This housing holds the drive that rolls a robot's forearm, and stands on the elbow plate.

Datum: motor face on the roll axis; z forward, x up, y toward the plate.
- Motor: 80 mm square, pilot Ø70 × 2.5, four M5 on Ø90 at 45°. It goes in last, with a Ø49.3 cam on its shaft.
- Reducer ring: Ø70 × 10, seated at z 10; twelve M3 on Ø62, first at 15°.
- Bearing collar: Ø120, face at z 30, spigot Ø90 × 4; M5 threads at radius 53, at 20, 70, 160, 200, 250 and 290°.
- Ring nut of the collar's bearings: Ø72, turns with the forearm, and reaches back into the housing to z 24.
- Plate: face at y 61; M8 screws at z 15, x −64, −44, −24 and −6; Ø6 dowels at (x −54, z 24) and (x −15, z 6).

The drive peaks at 70 N·m. Braking at the elbow drive's peak twists the foot with 250 N·m about y. Grease stays in, with M6 filling and vent ports. 120 a year.

A round body with a flat foot is neither a turned part nor worth a casting pattern. It is milled from 35 mm 6061 plate down to 30 mm, in three set-ups: one for each face, and one on an indexing head for the foot's holes and the two grease ports.

A 7 mm web divides it: motor pilot on one side, reducer ring and collar on the other. The web's bore is Ø52, so the Ø49.3 cam passes and the motor can go in last. The M3 threads stop inside the web and let no grease through. O-rings seal the motor's face and the collar.

The collar's screws enter from the motor side, beside the flats of the square motor, with heads sunk 10 mm.

In the foot, the M8 distances from the middle of their row add up to 78 mm: 17 kN × 0.15 × 78 mm = 199 N·m by friction. The foot can then slip by the dowels' play, and they take the other 51 N·m, 43 mm apart: 1.2 kN each, or 42 MPa of shear.

CAD program (CadQuery, mm):

```python
"""Roll housing."""

import math
import cadquery as cq

PRESS = 0.02
LEAD_IN = 0.5
POINT = 140  # drill point
PITCH = {3: 0.5, 5: 0.8, 6: 1, 8: 1.25}
CLEARANCE = {5: 5.5}
COUNTERBORE = {5: 10}
CORD_ROOM = 1.2
CORD_WIDTH = 2.3
MOTOR_SEAL = 73
PILOT_SEAT = 3
MOTOR_PILOT, MOTOR_CIRCLE = 70, 90
GEAR_FLANGE_D, GEAR_CIRCLE = 70, 62
PLATE_Y = 61
ROLL_HOUSING_LENGTH = 30
COLLAR_D = 120
ROLL_FOOT, ROLL_WEB, ROLL_STEP, ROLL_BORE, COLLAR_SPIGOT = (-72, 4), 10, 22, 52, 90  # the wave generator passes the bore
ROLL_ROUND, ROLL_HEEL = (-165, 75), 42  # the angles between which the housing is round; where its foot begins
FOOT_SCREWS, FOOT_PINS = (-64, -44, -24, -6), ((-54, -9), (-15, 9))


def polar(radius, angle):
    return radius * math.cos(math.radians(angle)), radius * math.sin(math.radians(angle))


def facing(radius, angle, z):
    """A plane that looks outward from a circle about z, with its x along that axis."""
    return cq.Plane((*polar(radius, angle), z), (0, 0, 1), (*polar(1, angle), 0))


def blind_hole(d, depth, drill_d, drill_depth):
    """A hole down from z = 0 that ends in the drill's point."""
    tip = drill_depth + drill_d / 2 / math.tan(math.radians(POINT / 2))
    return (
        cq.Workplane("XZ")
        .polyline([(0, 0), (d / 2, 0), (d / 2, -depth), (drill_d / 2, -depth), (drill_d / 2, -drill_depth), (0, -tip)])
        .close()
        .revolve(360, (0, 0, 0), (0, 1, 0))
        .val()
    )


def tapped(size, depth):
    return blind_hole(size, depth, round(size - PITCH[size], 1), depth + 2 * PITCH[size])


def reamed(size, depth, play=0):
    return blind_hole(size + play, depth, size - 0.2, depth + 1)


def drill(hole, mouths):
    """The hole at each of its mouths."""
    return mouths.eachpoint(lambda at: hole.moved(at), True)


# Round about axis 4, with a foot that stands on the elbow plate.
housing = (
    cq.Workplane("XY")
    .moveTo(*polar(COLLAR_D / 2, ROLL_ROUND[1]))
    .lineTo(ROLL_FOOT[1], PLATE_Y)
    .lineTo(ROLL_FOOT[0], PLATE_Y)
    .lineTo(ROLL_FOOT[0], ROLL_HEEL)
    .lineTo(*polar(COLLAR_D / 2, ROLL_ROUND[0]))
    .threePointArc(polar(COLLAR_D / 2, sum(ROLL_ROUND) / 2), polar(COLLAR_D / 2, ROLL_ROUND[1]))
    .close()
    .extrude(ROLL_HOUSING_LENGTH)
)

# stepped bore, with the step for an O-ring at the collar's end
bore = (
    cq.Workplane("XZ")
    .polyline([
        (0, 0),
        (0, ROLL_HOUSING_LENGTH),
        (COLLAR_SPIGOT / 2 + CORD_WIDTH, ROLL_HOUSING_LENGTH),
        (COLLAR_SPIGOT / 2 + CORD_WIDTH, ROLL_HOUSING_LENGTH - CORD_ROOM),
        (COLLAR_SPIGOT / 2, ROLL_HOUSING_LENGTH - CORD_ROOM),
        (COLLAR_SPIGOT / 2, ROLL_STEP),
        (GEAR_FLANGE_D / 2, ROLL_STEP),
        (GEAR_FLANGE_D / 2, ROLL_WEB),
        (ROLL_BORE / 2, ROLL_WEB),
        (ROLL_BORE / 2, PILOT_SEAT),
        (MOTOR_PILOT / 2, PILOT_SEAT),
        (MOTOR_PILOT / 2, 0),
    ])
    .close()
    .revolve(360, (0, 0, 0), (0, 1, 0))
)
housing = housing.cut(bore)

# The groove for an O-ring in the motor's face
housing = housing.cut(
    cq.Workplane("XY").circle(MOTOR_SEAL / 2 + CORD_WIDTH).circle(MOTOR_SEAL / 2).extrude(CORD_ROOM)
)

# motor
motor_face = cq.Workplane(cq.Plane((0, 0, 0), (1, 0, 0), (0, 0, -1)))
housing = housing.cut(drill(tapped(5, 11), motor_face.polarArray(MOTOR_CIRCLE / 2, 45, 360, 4)))

# collar
collar_bolts = cq.Workplane("XY").pushPoints([polar(53, angle) for angle in (20, 70, 160, 200, 250, 290)])
housing = housing.cut(collar_bolts.circle(CLEARANCE[5] / 2).extrude(ROLL_HOUSING_LENGTH))
housing = housing.cut(collar_bolts.circle(COUNTERBORE[5] / 2).extrude(10))

# gear
web = cq.Workplane("XY", origin=(0, 0, ROLL_WEB))
housing = housing.cut(drill(tapped(3, 4.75), web.polarArray(GEAR_CIRCLE / 2, 15, 360, 12)))

# foot and pins
foot = cq.Workplane("ZX", origin=(0, PLATE_Y, ROLL_HOUSING_LENGTH / 2))
housing = housing.cut(drill(tapped(8, 13), foot.pushPoints([(0, up) for up in FOOT_SCREWS])))
housing = housing.cut(drill(reamed(6, 10, play=-PRESS), foot.pushPoints([(-aside, up) for up, aside in FOOT_PINS])))

# grease inlet, vent
for angle in (225, 45):
    mouth = cq.Workplane(facing(COLLAR_D / 2 + LEAD_IN, angle, ROLL_STEP + 0.5))
    housing = housing.cut(drill(tapped(6, 17 + LEAD_IN), mouth.pushPoints([(0, 0)])))

result = housing
```
